- The fixed half of the hood over a wire feeder that rides on a robot's forearm. The other half is a door, hinged to this one.
- Datum: x back from the chassis's front wall, y from the feeder's centreline, z from the top of its base plate.
- Chassis: front, floor and rear in one, 429 long, y ±106, 254 high; the front slopes from x 0, z 147 to x 58, z 254.
- Its top lips have M5 nuts at x 78 and 409, y 20 and 80.
- The base plate's edge is at y 108, with M5 threads at x 91 and 331, z −5.
- Hinge: along the centreline from x 101 to 386, with M5 screws at y 18, x 126, 243.5 and 361. It holds the door by 2 Nm of friction.
- Spatter and dust; low mass matters.
- 400 a year.

The chassis already closes front, floor and rear, so this half only needs a top and a side. That is one sheet with one bend, and nothing to weld. I use 2 mm 5052-H32, which bends without cracking and is light on the forearm.

The top is 109.5 mm wide and stops 0.5 mm short of the centreline, which leaves a 1 mm gap to the door under the hinge. The side follows the sloping front and overhangs the chassis by up to 4 mm there and 2 mm at the rear. That alone does not keep spatter out: the chassis ends at y 106 and the side's inner face is at y 108, so without a seal a 2 mm slot stays open along the front and the rear, and on the slope it faces up. I therefore have a strip of silicone sponge, 10 mm wide and 3 mm thick, glued inside the side along its front and rear edges after coating, where the chassis squeezes it to 2 mm.

Four screws hold the top to the chassis lips. The side would still drum at its lower edge, so an apron reaches 15 mm further down over the base plate's edge and takes two more. Ahead of the apron and behind it, the side ends 2 mm above the level of the base plate's top and stands 2 mm off the chassis floor, which would let dust in. Once the cover is screwed on, these two lengths, 68 and 80 mm, are closed with a bead of silicone sealant between the side's lower edge and the chassis floor. At the front the bead runs on up the corner to z 14, because below that the side's edge slants back off the chassis's front wall and takes the strip with it. To take the cover off, the bead is cut, and a new one is laid afterwards. The hinge gets three 6.4 mm holes for pressed-in nuts, because 2 mm of aluminium is too thin for M5 threads under the door's pull.

It is too large to tumble, so its edges are broken by hand before powder coating.

CAD program (CadQuery, mm):

```python
"""Feeder cover, in the robot arm's coordinates: the brief's datum is at x -131, y -55, z 220."""

import cadquery as cq

EDGE_BREAK = 0.3
CLEAR = {3: 3.4, 4: 4.5, 5: 5.5, 6: 6.6, 8: 9, 10: 11, 12: 13.5, 20: 22}


def grid(xs, ys):
    return [(x, y) for x in xs for y in ys]


FEEDER_Z = 210
FEEDER_X, FEEDER_Y, FEEDER_TOP = (-135, 300), (-165, 55), 476
FEEDER_NOSE = [(-76, FEEDER_TOP - 6), (FEEDER_X[0], 367), (FEEDER_X[0], 250), (-128, 222)]
DECK_T = 10
COVER_T = 2
FEEDER_MID = sum(FEEDER_Y) / 2
COVER_W = (FEEDER_Y[1] - FEEDER_Y[0]) / 2 - 0.5
LIP_Z = FEEDER_TOP - COVER_T
COVER_SCREW_X, COVER_SCREW_IN = (-53, 278), (30, 90)
COVER_SCREWS = grid(COVER_SCREW_X, [FEEDER_Y[1] - inset for inset in COVER_SCREW_IN])
APRON = [(-60, 222), (-60, 207), (220, 207), (220, 222)]
APRON_SCREWS = grid((-40, 200), [FEEDER_Z + DECK_T / 2])
HINGE_SCREWS = grid((-5, 112.5, 230), [FEEDER_MID + 18])
CLINCH_HOLE = {4: 5.4, 5: 6.4}

COVER_SIDE = [(FEEDER_X[1], FEEDER_NOSE[-1][1]), (FEEDER_X[1], FEEDER_TOP), (FEEDER_NOSE[0][0], FEEDER_TOP), *FEEDER_NOSE]

# The bent sheet: inner bend radius equal to its thickness
SIDE_Y = FEEDER_Y[1]
FREE_Y = SIDE_Y - COVER_W
BEND_Y, BEND_Z = SIDE_Y - 2 * COVER_T, FEEDER_TOP - 2 * COVER_T

sheet = (
    cq.Workplane("YZ")
    .moveTo(FREE_Y, FEEDER_TOP)
    .lineTo(BEND_Y, FEEDER_TOP)
    .tangentArcPoint((SIDE_Y, BEND_Z), relative=False)
    .lineTo(SIDE_Y, 0)
    .lineTo(SIDE_Y - COVER_T, 0)
    .lineTo(SIDE_Y - COVER_T, BEND_Z)
    .tangentArcPoint((BEND_Y, LIP_Z), relative=False)
    .lineTo(FREE_Y, LIP_Z)
    .close()
    .extrude(400, both=True)
)
side = cq.Workplane("XZ").polyline(COVER_SIDE + APRON).close().extrude(200, both=True)


def is_cut_edge(edge):
    """True for the sheet's outline, not for its bend lines or the corners across its thickness."""
    c = edge.Center()
    return (
        min(abs(c.y - y) for y in (BEND_Y, SIDE_Y - COVER_T / 2)) > 0.01
        and min(abs(c.z - z) for z in (BEND_Z, FEEDER_TOP - COVER_T / 2)) > 0.01
    )


# The cut edges of a sheet that is too large to tumble
cover = sheet.intersect(side).edges().filter(is_cut_edge).chamfer(EDGE_BREAK)

# Fitted after coating: silicone sponge, 10 x 3, inside the side's front and rear edges; on assembly, a bead of sealant under the side beyond the apron
top = cq.Workplane("XY", origin=(0, 0, LIP_Z))
cover = (
    cover
    .cut(top.pushPoints(HINGE_SCREWS).circle(CLINCH_HOLE[5] / 2).extrude(COVER_T))
    .cut(top.pushPoints(COVER_SCREWS).circle(CLEAR[6] / 2).extrude(COVER_T))
    .cut(
        cq.Workplane("XZ", origin=(0, SIDE_Y, 0))
        .pushPoints(APRON_SCREWS)
        .circle(CLEAR[6] / 2)
        .extrude(SIDE_Y)
    )
)

result = cover
```
